- One of two side plates of a gripper jaw that slides a blade under a patty.
- Datum: the gripper's axis is x = 0; z runs down from its mounting face.
- Pivot at x 48, z 36: a plastic bush of 10 mm outside diameter, pressed in.
- Drive pin, 6 mm, at x 14, z 60. It moves 10 mm down and swings the jaw 20° outward.
- The blade's top face is at z 192.5, from x 22 to 72.
- An air cylinder fills x below 22.5 down to z 47.
- The patty lies on the blade, up to 50 mm from the axis and 18 mm thick.
- Each plate gets up to 120 N at the pin, 50 cycles a minute.
- Food contact, hosed nightly. 96 a year.

The plate is a bell crank: a short arm to the pin and a long leg to the blade. I cut it by laser from 3.04 mm 304, which can touch food and welds to pin and blade. Only the 10 and 6 mm holes are reamed.

The short arm passes over the end of the cylinder with about 4 mm to spare, and opening moves it further away. The leg stands outside the patty. Its inner edge is at about x = 57.5 there, 7.5 mm clear of the largest product.

At z = 110 the leg is about 14 mm wide. The opening stroke puts 120 × 34 / 158 = 26 N at the blade, so the stress is 26 × 84 / 99 = 22 MPa. The foot is 12 mm wide and square, for the blade's weld. The outline's other corners are rounded.

The part in build123d (millimetres):

```python
"""Finger, drawn flat: X is the gripper's x, Y is its z (down from the mounting face), and Z is the sheet's thickness."""

from build123d import *

THIN = 1.52
SHEET = 3.04
GRIP_PIVOT = (48, 36)
GRIP_PIN = (14, 60)
GRIP_PIN_D = 6
GRIP_BLADE_Z = 194
FINGER_BUSH = (10, 8, 3)
HOLE_TABLE = []   # each drilled hole of the plate, as on a drawing


def top(z):
    return Plane.XY.offset(z)


def recess(plane, d, depth, spots=((0, 0),), mode=Mode.SUBTRACT):
    with BuildSketch(plane) as circles:
        with Locations(*spots):
            Circle(d / 2)
    extrude(circles.sketch, -depth, mode=mode)


def listed(plane, spots, **hole):
    HOLE_TABLE.extend(dict(at=plane.from_local_coords(p), along=-plane.z_dir, **hole) for p in spots)


def drill(plane, spots, d, depth, kind="drill"):
    """Through holes; kind "ream" for H7, "flat" for a counterbore."""
    recess(plane, d, depth, spots)
    listed(plane, spots, kind=kind, d=d, depth=depth)


def outline(points, plane=Plane.XY):
    """A face through corners (u, v); a third size rounds that corner."""
    with BuildSketch(plane) as sketch:
        with BuildLine():
            Polyline(*[p[:2] for p in points], close=True)
        make_face()
        for u, v, radius in [p for p in points if len(p) > 2]:
            fillet(sketch.vertices().sort_by_distance((u, v, 0))[0], radius)
    return sketch.sketch


def prism(sketch, amount, way=(0, 0, 1), mode=Mode.ADD):
    extrude(sketch, amount, dir=way, mode=mode)


(x, z), (px, pz), foot = GRIP_PIVOT, GRIP_PIN, GRIP_BLADE_Z - THIN
with BuildPart() as finger:
    prism(outline([(x - 10, z - 10, 8), (x + 12, z - 10, 10), (x + 22, pz + 30, 30), (x + 22, foot), (x + 10, foot), (x + 8, pz + 50, 30), (x - 4, pz + 12, 10),
                   (px - 7, pz + 7, 6), (px - 7, pz - 7, 6), (x - 14, pz - 10, 6)]), SHEET)
    drill(top(SHEET), [GRIP_PIVOT], FINGER_BUSH[0], SHEET, "ream")
    drill(top(SHEET), [GRIP_PIN], GRIP_PIN_D, SHEET, "ream")

result = finger.part
```
